A 230 g battery pack lies loose in the bay of a household robot and must not rattle when the robot drives or is carried. The pack measures 142 x 42 x 30 mm, and its long edges are rounded to 8 mm. It rests on the bay's cover, and the flat ceiling is 32 mm above that. This part fills what is left over the pack; it has to follow the pack when a depot swaps it, and cope with packs that vary by a few tenths of a millimetre. The bay is dry and gets warm while charging. 500,000 robots are built a year.

The gap is 32 - 30 = 2 mm and varies from pack to pack, so a hard spacer would either rattle or strain the cover. A strip of foam 3 mm thick is squeezed by a third to fill it. It still presses if the gap grows by a few tenths.

The rounded edges leave a flat 42 - 2 x 8 = 26 mm wide on top of the pack. I make the pad 24 mm wide, so that all of it sticks to the flat, and 100 mm long, which steadies the pack along most of its length. It is glued to the pack and comes out with it.

A plain oblong is cut from sheet on a steel-rule die, the cheapest tool there is. The corners are rounded to 2 mm, so that they don't lift and peel.

The part in FreeCAD (millimetres):

```python
"""Battery pad."""

import FreeCAD as App
import Part
from FreeCAD import Vector


def plate(length, width, height, r):
    """A flat plate centred on the origin, its upright edges rounded by r."""
    box = Part.makeBox(length, width, height, Vector(-length / 2, -width / 2, 0))
    upright = [e for e in box.Edges if e.BoundBox.ZLength > height / 2]
    return box.makeFillet(r, upright)


BATTERY_PAD = 100, 24, 3


def make_battery_pad():
    return plate(*BATTERY_PAD, r=2)


result = make_battery_pad()
Part.show(result)
```
